A steel gear with a 0.70 mm bore, 3.9 mm long, turns at about 830 rpm on this fixed axle, between two brass plates 0.8 mm thick that each have a 0.70 mm hole. From the rear plate's back face, the gear lies at 0.85 to 4.75 mm and the front plate at 5.0 to 5.8 mm, where a bracket covers its outer face. The tooth load reaches 67 N for moments, 3.96 mm from the datum, and the axle must limit the gear's end play and stay fixed; 1,000,000 are wanted a year.

The gear's bore leaves no room for a thicker axle, so strength must come from the steel: 420 stainless, hardened and ground to 0.685 mm. Held in the front plate and propped in the rear one, it sees about 46 N mm there, or 1,300 MPa over the 0.035 mm³ of its 0.71 mm seat. That is close to the limit, and must be tested; the gear's long bore should shift the load nearer the plate.

The front end is ground to 0.71 mm and pressed into its 0.70 mm hole. The rear end slips into its hole, so the gearbox can be assembled.

A 0.9 mm collar, 0.2 mm long, stops the pin against the front plate and leaves the gear 0.05 mm at that end. Heading forms the collar from thin wire. The pin ends 0.05 mm below the outer face, and both tips taper over 0.3 mm.

CAD program (FreeCAD, mm):

```python
"""Lower pin."""

import FreeCAD as App
import Part
from FreeCAD import Vector

FINE_PLAY = 0.015  # off a ground shaft that runs in a reamed or broached bore; the gears' centres float by half of it
FINE_GRIP = 0.01  # on the shaft of a press fit, for ground pins and shafts in small or hard seats, which bear less strain
END_PLAY = 0.05
LEAD_IN, LEAD_L = 0.1, 0.3  # chamfer on what is pressed or slid in; on the end of a shaft it is drawn out to a taper so long
PLATE_T = 0.8
REAR_BAY, FRONT_BAY = 2.4, 4.2
MIDDLE_Z = PLATE_T + REAR_BAY
FRONT_Z = MIDDLE_Z + PLATE_T + FRONT_BAY
FACE_Z = FRONT_Z + PLATE_T
PIN_BORE = 0.7  # in plates and clusters
PIN_D, PIN_SEAT_D = PIN_BORE - FINE_PLAY, PIN_BORE + FINE_GRIP  # where a pin carries its cluster, and where it is pressed in
PIN_COLLAR_D = 0.9
CLUSTER_3_L = 2.65
HUB_3_L = 1.25
CLUSTER_3_Z = MIDDLE_Z + PLATE_T + END_PLAY + HUB_3_L
LOWER_PIN_Z, LOWER_COLLAR_Z = MIDDLE_Z, CLUSTER_3_Z + CLUSTER_3_L + END_PLAY
PIN_END_Z = FACE_Z - END_PLAY


def pin_profile(start, collar, stock=0.0):
    """From the pin's rear end. Its collar stops on the front plate and sets the cluster's end play."""
    axle, seat, taper = PIN_D + 2 * stock, PIN_SEAT_D + 2 * stock, LEAD_L * (1 + stock / LEAD_IN)
    corners = [(0, start), (PIN_D - 2 * LEAD_IN, start), (axle, start + taper), (axle, collar), (PIN_COLLAR_D, collar), (PIN_COLLAR_D, FRONT_Z),
               (seat, FRONT_Z), (seat, PIN_END_Z - taper), (PIN_SEAT_D - 2 * LEAD_IN, PIN_END_Z), (0, PIN_END_Z)]
    return [(d, z - start) for d, z in corners]


profile = pin_profile(LOWER_PIN_Z, LOWER_COLLAR_Z)

points = [Vector(d / 2, 0, z) for d, z in profile]
face = Part.Face(Part.makePolygon(points + [points[0]]))
body = face.revolve(Vector(0, 0, 0), Vector(0, 0, 1), 360)

result = body
Part.show(result)
```
